- Fixed axle for the crank wheel of a hand drill. Heights are from the frame's machined seat.
- Frame: 8 mm reamed hole, 16.5 mm deep, with a 0.5 mm chamfer, in a seat about 19 mm across. The axle must never turn or lift.
- Wheel: hub with a 10 mm reamed bore, 27 mm long. Its foot runs 1.5 mm above the seat, and it needs about 0.2 mm of end play.
- Outer end: an M5 × 10 screw clamps a 2 mm thick washer there, tight, while the wheel stays free.
- Loads with the bit jammed: 100 N sideways at 64 mm; 233 N from the gear teeth at 4 mm; 80 N of lift at a radius of 36 mm.
- Oiled, in a dusty workshop. 400 a year.

The side loads bend the axle most where it enters the frame. At the worst crank angle they add up to about 9,400 N·mm, which gives 190 MPa in an 8 mm shank, so I turn it from C45 bar, which yields well above that.

The shank is 8.05 mm, a 0.05 mm press fit, and 14 mm long with a tapered lead. Nothing else holds the axle in, so that diameter is the one to inspect. A 16 mm collar, 1.5 mm thick, stops the press stroke and carries the hub's foot at its height.

The journal is 9.96 mm, for 0.04 mm of running clearance, and 27.2 mm long. The washer therefore clamps on the axle's end, and the hub keeps 0.2 mm. The thread is 10 mm deep over a 15 mm drilled hole, so the screw, which enters 8 mm, can't bottom.

The part in CadQuery (millimetres):

```python
"""Wheel stud."""

import cadquery as cq

BOSS_TOP = 7.5
HUB_FOOT = 9
HUB_TOP = 36
RUNNING = 0.04
WHEEL_PLAY = 0.2
STUD_PRESS = 0.05
EDGE = 0.5  # rounding of the journal's outer end, and the lead's taper on the radius
STUD_D, STUD_SHANK_D, STUD_SHANK_LENGTH, STUD_COLLAR_D = 10, 8, 14, 16
SCREW_D = 5
SCREW_LENGTH = 10
TAP_DRILL = 4.2
TAP_DRILL_DEPTH = 15
STUD_TOP = HUB_TOP + WHEEL_PLAY

shank, journal, collar = (STUD_SHANK_D + STUD_PRESS) / 2, (STUD_D - RUNNING) / 2, HUB_FOOT - BOSS_TOP
top = STUD_TOP - BOSS_TOP
stud = (
    cq.Workplane("XZ")
    .polyline([
        (0, -STUD_SHANK_LENGTH),
        (shank - EDGE, -STUD_SHANK_LENGTH),
        (shank, 1 - STUD_SHANK_LENGTH),
        (shank, 0),
        (STUD_COLLAR_D / 2, 0),
        (STUD_COLLAR_D / 2, collar),
        (journal, collar),
        (journal, top),
        (0, top),
    ])
    .close()
    .revolve(360, (0, 0, 0), (0, 1, 0))
    .faces(">Z").edges().fillet(EDGE)
    .faces(">Z").workplane()
    .cboreHole(TAP_DRILL, SCREW_D, SCREW_LENGTH, TAP_DRILL_DEPTH)
)

result = stud
```
